- Holds a riding heat sink down on a network port's cage; modules push the sink up as they enter.
- Datum: the sink's middle, z from the cage roof's top.
- Sink 42.8 x 18.6. Press on its base at z 1.0, free in four end bays, 3 wide and 8.4 long, at y ±4.25. Grooves 1.9 wide at y ±6.375 are also open down to z 1.0. Pins fill the rest.
- Force 4 to 15 N at the usual 0.4 lift; the sink must be free to rise 0.7 but not further.
- Modules drag the sink lengthwise; it may shift 0.3 at most.
- Cage walls at y ±9.575 carry lances, 3 wide, at x -13.9 and 6.1, with free ends facing down at z -2.5, 0.6 out.
- A light pipe stands on the clip at x -23.2, z 2.0, and hooks under its front edge at x -24.2. Its bars pass at z 2.45.
- 20,000 a year, fitted without tools.

A frame with springs cut from the same sheet does the whole job. It is 301 spring stainless, 0.3 mm, from a progressive die.

Two cross bars, 2.65 mm wide, join skirts that run down the cage walls. Windows in the skirts, 3.2 mm wide, snap over the lances. The bars are 43.1 mm apart inside, so the sink shifts 0.15 mm forward before its pins meet them. Rearward, its shoe meets the cage's stop tab after 0.1 mm.

Four leaves, 2.2 mm wide, reach 7.4 mm from the bars to the sink's base, and their toes turn up. A leaf gives 0.14 mm per newton and its bar another 0.16, so 0.4 mm of lift makes 1.3 N a leaf, about 5 N in all. At rest they end about 0.01 mm above the sink's base, so it may rattle in an empty port.

Two straps, 1.4 mm wide, run in the sink's outer grooves with undersides at z 1.7. They stop the sink after 0.7 mm.

CAD program (FreeCAD, mm):

```python
"""Sink clip. The brief's datum, the sink's middle on the cage roof's top, is at x 32.4 (RIDER_X), z 9.55 (CAGE_TOP)."""

import math

import FreeCAD as App
import Part
from FreeCAD import Vector

BORE_W = 18.65
BORE_H = 8.8
CAGE_T = 0.25
CAGE_LIFT = 0.25
WALL_Y = (BORE_W + CAGE_T) / 2
FLOOR_Z = CAGE_LIFT + CAGE_T / 2
ROOF_Z = FLOOR_Z + BORE_H + CAGE_T
CAGE_TOP = ROOF_Z + CAGE_T / 2
CATCH_XS = [18.5, 38.5]
CATCH_W = 3
RIDER_X = 32.4
RIDER_BASE = CAGE_TOP + 1
RIDER_TOP = 13.6
RIDER_LIFT = 0.7
ROWS, ROW_PITCH, ROW_SLOT = 16, 2.8, 2
RIDER_L = ROWS * ROW_PITCH - ROW_SLOT
LEAF_PITCH = 8.5
LEAF_W = 2.2
LEAF_L = 7.4
LEAF_TOE = 0.8
CLIP_T, CLIP_R, CLIP_L, STRAP_W, RIDER_PLAY = 0.3, 1.2, 48.4, 1.4, 0.15
CLIP_BAR = (CLIP_L - RIDER_L) / 2 - RIDER_PLAY  # leaves the sink RIDER_PLAY at each end
CLIP_Y, CLIP_Z = WALL_Y + (CAGE_T + CLIP_T) / 2, RIDER_BASE + RIDER_LIFT + CLIP_T / 2
SKIRT_Z0, SKIRT_Z1, HASP_W, HASP_Z0, HASP_Z1 = 6.1, 9.9, CATCH_W + 0.2, 7.05, 8.6
PIPES = 4
PIPE_PITCH = 4.25
PIPE_YS = [(k - (PIPES - 1) / 2) * PIPE_PITCH for k in range(PIPES)]


def folded(line, thickness):
    """The upper and lower corners of a bent strip, from its middle line."""
    tilts = [math.atan2(z1 - z0, x1 - x0) for (x0, z0), (x1, z1) in zip(line, line[1:])]
    upper, lower = [], []
    for (x, z), a, b in zip(line, tilts[:1] + tilts, tilts + tilts[-1:]):
        reach = thickness / 2 / math.cos((b - a) / 2)
        dx, dz = -reach * math.sin((a + b) / 2), reach * math.cos((a + b) / 2)
        upper.append((x + dx, z + dz))
        lower.append((x - dx, z - dz))
    return upper, lower


CLIP_X0 = RIDER_X - CLIP_L / 2
LEAF_X = CLIP_X0 + CLIP_BAR
LEAF_LINE = [
    (LEAF_X, CLIP_Z),
    (LEAF_X + 0.4, CLIP_Z),
    (LEAF_X + LEAF_L, RIDER_BASE + CLIP_T / 2 - 0.01),
    (LEAF_X + LEAF_L + LEAF_TOE, RIDER_BASE + 0.4),
]


def round_topped(half_width, top, radius):
    """A block as long as the clip, its two long top edges rounded."""
    block = Part.makeBox(CLIP_L, 2 * half_width, top - SKIRT_Z0, Vector(CLIP_X0, -half_width, SKIRT_Z0))
    edges = [e for e in block.Edges if e.BoundBox.ZMin > top - 0.01 and e.BoundBox.XLength > CLIP_L - 0.01]
    return block.makeFillet(radius, edges)


# the bent sheet: a roof and two skirts
inside = round_topped(CLIP_Y - CLIP_T / 2, CLIP_Z - CLIP_T / 2, CLIP_R)
clip = round_topped(CLIP_Y + CLIP_T / 2, CLIP_Z + CLIP_T / 2, CLIP_R + CLIP_T).cut(inside)

# the rider's window and the hasps
window = Part.makeBox(
    CLIP_L - 2 * CLIP_BAR, 2 * BORE_W, RIDER_TOP - SKIRT_Z1, Vector(LEAF_X, -BORE_W, SKIRT_Z1)
)
clip = clip.cut(window)
for x in CATCH_XS:
    hasp = Part.makeBox(HASP_W, 2 * BORE_W, HASP_Z1 - HASP_Z0, Vector(x - HASP_W / 2, -BORE_W, HASP_Z0))
    clip = clip.cut(hasp)

# the leaves
upper, lower = folded(LEAF_LINE, CLIP_T)
corners = [Vector(x, -LEAF_W / 2, z) for x, z in upper + lower[::-1]]
leaf = Part.Face(Part.makePolygon(corners + corners[:1])).extrude(Vector(0, LEAF_W, 0))
for (x, z), radius in [
    (upper[1], CLIP_R + CLIP_T),
    (lower[1], CLIP_R),
    (upper[2], CLIP_R),
    (lower[2], CLIP_R + CLIP_T),
]:
    bend = min(leaf.Edges, key=lambda e: e.CenterOfMass.distanceToPoint(Vector(x, 0, z)))
    leaf = leaf.makeFillet(radius, [bend])
far_leaf = leaf.mirror(Vector(RIDER_X, 0, 0), Vector(1, 0, 0))
leaves = []
for y in (-LEAF_PITCH / 2, LEAF_PITCH / 2):
    leaves += [leaf.translated(Vector(0, y, 0)), far_leaf.translated(Vector(0, y, 0))]

# the straps
straps = [
    Part.makeBox(CLIP_L, STRAP_W, CLIP_T, Vector(CLIP_X0, y - STRAP_W / 2, CLIP_Z - CLIP_T / 2))
    for y in (PIPE_YS[0], PIPE_YS[-1])
]
result = clip.multiFuse(leaves + straps).removeSplitter()
Part.show(result)
```
